The pusher motor's speed controller, 110 g, sits in the tail cone of an unmanned aircraft and has to shed its heat into the air that passes below at 26 m/s. A mounting is needed that closes the opening under the cone and comes down together with the controller for service; it meets four M3 threads in the cone on a 115 × 40 mm pattern, on a flat seat of 126 × 58 mm. Centred on that pattern, the controller has a body of 84 × 36 mm, a flange with two M3 clearance holes 94 mm apart and 2 mm thick, and cooling fins that stand 4.5 mm below the flange; rain and sun reach the outside, and the need is 60 a year.

A flat plate with a window does all of this: the controller lies on top and its fins reach through into the airstream. I cut it by laser from 3 mm 6061. That thickness lets the fins stand 1.5 mm proud of the outer face, and still gives six turns of thread for the two M3 screws that hold the flange. They are 5 mm long, just the flange and the plate together.

The window is 85 × 37 mm, half a millimetre clear of the body on every side. The plate measures 124 × 56 mm with 6 mm corners, so it stays within the cone's seat. Four 3.4 mm holes on the 115 × 40 mm pattern take the screws into the cone, and undoing those alone brings plate and controller down. Paint protects the outside.

The part in build123d (millimetres):

```python
"""Tail vent plate."""

from build123d import *

VENT_T = 3
ESC = (84, 36, 16)
ESC_EARS = 94
TAIL_VENT = (124, 56)
TAIL_VENT_SCREWS = (115, 40)
ADD = Mode.ADD
CUT = Mode.SUBTRACT
HERE = Location()


def corners(width, length):
    return [(x * width / 2, y * length / 2) for x in (-1, 1) for y in (-1, 1)]


def post(d, z0, z1, at=HERE, mode=ADD):
    """A cylinder on the z axis of a place."""
    with Locations(at * Pos(0, 0, (z0 + z1) / 2)):
        Cylinder(d / 2, abs(z1 - z0), mode=mode)


def slab(width, length, z0, z1, r, at=HERE, mode=ADD):
    """A plate with round corners."""
    with BuildSketch(Plane(at * Pos(0, 0, z0)), mode=Mode.PRIVATE) as outline:
        RectangleRounded(width, length, r)
    extrude(outline.sketch, z1 - z0, mode=mode)


size = TAIL_VENT
screws = TAIL_VENT_SCREWS
rows = (0,)

with BuildPart() as plate:
    slab(*size, 0, VENT_T, 6)
    for x, y in corners(*screws):
        post(3.4, 0, VENT_T, Pos(x, y, 0), CUT)
    for y in rows:
        slab(ESC[0] + 1, ESC[1] + 1, 0, VENT_T, 1, Pos(0, y, 0), CUT)
        for x in (-ESC_EARS / 2, ESC_EARS / 2):
            post(3, 0, VENT_T, Pos(x, y, 0), CUT)

result = plate.part
```
